A robot's column is closed by two vacuum formed ABS shells, 2.5 mm thick, that meet edge to edge down both sides with a 0.4 mm gap. The edges are flexible, and a visitor's thumb can push one in behind the other. Design a backing piece for the inside of the seam.

It belongs to one shell for good and must let the other close over it blind, from front or back. Seen from the seam, each shell's inside leans away by 3 degrees and then curves in a little more. A press of 100 N on the free edge must not break it.

Ribs, 2 mm thick, interrupt the seam and leave at least 276 mm between them. Each robot needs both seams backed over two such stretches. The shells come off for service. Count on 16 pieces a robot, 3,200 a year.

One long strip on one shell would back only the other shell's edge. Short strips, bonded to the two shells in turn, stop both edges from passing. At 64 mm, four fit between two ribs with 4 mm between them.

The section has a ridge under the gap. From it one flank runs 12 mm along the shell that it is bonded to, and the other laps 8 mm behind the free edge. Both lean 4.5 degrees, a little more than the shell's 3, because the wall curves in. The last 3 mm of the lap slope down to half thickness, so the other shell rides over it when it closes blind.

At the ridge the strip is 3 mm thick. A press of 100 N at the lap's end, 8 mm away, makes 800 N mm on 64 × 3² / 6 = 96 mm³: 8 MPa, which ABS bears easily.

ABS on ABS bonds with solvent. The section never changes, so pieces are simply sawn from bevelled strip.

CAD program (CadQuery, mm):

```python
"""Seam strip."""

import math
import cadquery as cq

SEAM_LAP = 8
STRIP_BOND = 12
STRIP_T = 3
STRIP_LEAN = 4.5
STRIP_LEAD_IN = 3
STRIP_L = 64


def strip_outline():
    """A seam strip's section, with y inward: a ridge under the seam, the bonded flank toward +x, and the lap with its lead-in."""
    lean, land = math.tan(math.radians(STRIP_LEAN)), SEAM_LAP - STRIP_LEAD_IN
    return [(0, 0), (STRIP_BOND, STRIP_BOND * lean), (STRIP_BOND, STRIP_T), (-SEAM_LAP, STRIP_T), (-SEAM_LAP, STRIP_T / 2), (-land, land * lean)]


length = STRIP_L

result = cq.Workplane("XY").polyline(strip_outline()).close().extrude(length / 2, both=True)
```
